This part closes the top of a small outrunner motor's spinning bell and carries the propeller, at up to 10,200 rpm, 9.5 N of thrust and 0.15 N m. With the top edge of the bell's steel ring as datum, the ring measures 26 mm inside and 28 outside; fourteen magnets, 4.4 mm wide, end 2 mm below that edge and need even spacing; the fixed coils, 20 mm across, end 0.2 mm below it, and their iron core, 22 mm across, ends 2 mm below it; a hardened shaft of 3.03 mm enters from below on the axis, with a shoulder 2 mm above the datum and 6 mm of length beyond. The propeller's hub is 7.5 mm high, with a 6.2 mm bore and, in its underside, a recess 5.9 mm deep for an 8 mm boss with flats 6.9 mm apart; an M6 nut on a 1.6 mm washer holds it, cooling air must get out at the top, and 24,000 are needed a year.

Everything here must run true at 10,200 rpm, so the part is turned from 6061-T6 bar, then milled. Spigot and shaft hole are cut in one chucking, which keeps ring and shaft concentric.

The spigot is 26.06 mm for a press fit in the ring. Fourteen slots of 4.5 mm in its lower end space the magnets. Inside, it measures 23 mm and clears the iron core by 0.5 mm all round. The ceiling is 2 mm above the ring's edge and clears the coils by 2.2 mm. The shaft is pressed with retaining compound into a 3.02 mm hole, reamed with a tolerance of +0.01 mm. In a plain 3 mm hole the fit would be 0.03 mm tight, which would stress the aluminium boss to more than twice its yield point. At the tightest, the 0.01 mm that remains stresses the boss to about 245 N/mm², below its yield point of 276, and still holds about 900 N, against 9.5 N of thrust. At the loosest no press is left, and the compound alone, at 10 N/mm² over 57 mm², holds over 500 N.

Above the 3 mm thick top, an 8 mm boss with flats 6.6 mm apart drives the propeller. A plain 6.17 mm pilot centres the hub, so the thread doesn't have to, and the M6 stud follows above a relief groove.

Five vents, 7 mm wide and open at the rim, let the air out. The spokes between them are still 4.8 mm wide at their narrowest.

The part in CadQuery (millimetres):

```python
"""Bell cap. z = 0 is the motor's foot, 21 mm below the top edge of the bell's steel ring."""

import cadquery as cq

BELL_D = 28
STATOR_H = 12
STATOR_Z = 7
MAGNETS = 14
MAGNET_W = 4.4
RING_BORE, RING_Z = 26, (4.8, 21)
CAP_SPIGOT, CAP_RECESS_D, CAP_CEILING, CAP_TOP, CAP_CHAMFER = 3, 23, 23, 26, 1.5
MAGNET_SLOT_W = MAGNET_W + 0.1  # slots in the cap's spigot space the magnets
CAP_VENTS, CAP_VENT_W, CAP_VENT_R, CAP_VENT_Z = 5, 7, 10, 22.4
SEAT_D, SEAT_FLATS, SEAT_TOP = 8, 6.6, 31.5
STUD_D, STUD_TOP, STUD_RELIEF = 6, 43, (4.7, 1.5)  # M6
HUB_BORE = 6.2  # reamed
PILOT_D, PILOT_TOP = HUB_BORE - 0.03, 34.1  # the plain foot of the stud centres propeller and washer
SHAFT_HOLE_D, SHAFT_HOLE_TOP = 3.02, 30  # reamed, +0.01; the 3.03 shaft is pressed in with retaining compound
PRESS = 0.03


def make_bell_cap():
    rim, spigot, low, relief = BELL_D / 2, RING_BORE / 2 + PRESS, RING_Z[1] - CAP_SPIGOT, STUD_RELIEF[0] / 2
    cap = (
        cq.Workplane("XZ")
        .polyline([
            (0, CAP_CEILING), (CAP_RECESS_D / 2, CAP_CEILING), (CAP_RECESS_D / 2, low), (spigot - 0.3, low), (spigot, low + 0.3), (spigot, RING_Z[1]),
            (rim, RING_Z[1]),
            (rim, CAP_TOP - CAP_CHAMFER), (rim - CAP_CHAMFER, CAP_TOP), (SEAT_D / 2, CAP_TOP), (SEAT_D / 2, SEAT_TOP - 0.4), (SEAT_D / 2 - 0.4, SEAT_TOP),
            (PILOT_D / 2, SEAT_TOP), (PILOT_D / 2, PILOT_TOP), (relief, PILOT_TOP),
            (relief, PILOT_TOP + STUD_RELIEF[1]), (STUD_D / 2, PILOT_TOP + STUD_RELIEF[1]), (STUD_D / 2, STUD_TOP - 0.7), (STUD_D / 2 - 0.7, STUD_TOP),
            (0, STUD_TOP),
        ])
        .close()
        .revolve(360, (0, 0, 0), (0, 1, 0))
    )
    shaft_hole = (
        cq.Workplane("XY", origin=(0, 0, CAP_CEILING))
        .circle(SHAFT_HOLE_D / 2)
        .extrude(SHAFT_HOLE_TOP - CAP_CEILING)
    )
    vents = (
        cq.Workplane("XY", origin=(0, 0, CAP_VENT_Z))
        .polarArray(CAP_VENT_R + 5, 0, 360, CAP_VENTS)
        .slot2D(10 + CAP_VENT_W, CAP_VENT_W)
        .extrude(CAP_TOP - CAP_VENT_Z)
    )
    magnet_slots = (
        cq.Workplane("XY", origin=(0, 0, STATOR_Z + STATOR_H))
        .polarArray(RING_BORE / 2, 0, 360, MAGNETS)
        .rect(5, MAGNET_SLOT_W)
        .extrude(-CAP_SPIGOT)
    )
    flats = (  # the flats drive the propeller
        cq.Workplane("XY", origin=(0, 0, CAP_TOP))
        .pushPoints([(0, SEAT_FLATS / 2 + 1), (0, -SEAT_FLATS / 2 - 1)])
        .rect(SEAT_D, 2)
        .extrude(SEAT_TOP - CAP_TOP)
    )
    return cap.cut(shaft_hole).cut(vents).cut(magnet_slots).cut(flats)


result = make_bell_cap()
```
